Two bell cranks in a threading unit swing 18 degrees and back at every stroke, each on three pins. Every pin needs a replaceable bearing in its crank.

- Crank: steel, 10 mm thick, with 14 mm reamed seats. The bearing must not stand out on either side.
- Pins: hardened and ground, 9.96 mm.
- Highest loads: 545 N on the short arm's pin, acting about 9 mm from the middle of the crank's thickness; 145 N on the long arm's pin, at right angles to it; together 564 N on the pivot.
- Oil comes in small metered shots. At four of the six places it leaves a cross hole in the pin, within the crank's thickness. At the other two it arrives from outside, through a hole in the crank's edge that ends at the middle of the seat.
- One type for all places; 720 a year.

Slow, short swings under load suit an oiled plain bush better than rolling bearings, whose rollers would hardly turn. Phosphor bronze runs well on hardened pins. Average pressure is 564 N / (9.96 x 9.4 mm) = 6 MPa. The offset load raises it to about 40 MPa at one edge, acceptable at this slow swing.

The bush is turned from tube, outside and bore in one chucking, so the wall is even. It is 14.03 mm outside for a press fit in the 14 mm seat. The bore is made 10.03 mm, because pressing in closes it. The length is 10 mm, flush with the crank, and 0.5 mm chamfers start it in the seat.

A 3 mm hole goes through one wall at mid-length. It lets oil in where the supply comes through the crank's edge. Where the pin brings its own oil the hole isn't needed, but it does no harm, and one part then serves all six places.

CAD program (CadQuery, mm):

```python
"""Link bush. Its bore closes to size as it is pressed in."""

import cadquery as cq

PRESS = 0.03  # interference
LEAD_IN = 0.5
EDGE = 0.3
LINK_T = 10
PIN_D = 10
LINK_BUSH_D = 14
OILWAY_D = 3


def bush(bore, outside, length):
    return (
        cq.Workplane("XY")
        .circle(outside / 2)
        .circle(bore / 2)
        .extrude(length)
        .faces("<Z or >Z")
        .edges(cq.selectors.RadiusNthSelector(1))
        .chamfer(LEAD_IN)
        .faces("<Z or >Z")
        .edges(cq.selectors.RadiusNthSelector(0))
        .chamfer(EDGE)
    )


oilway = (
    cq.Workplane("XZ", origin=(0, 0, LINK_T / 2))
    .circle(OILWAY_D / 2)
    .extrude(-LINK_BUSH_D)
)

result = bush(PIN_D + PRESS, LINK_BUSH_D + PRESS, LINK_T).cut(oilway)
```
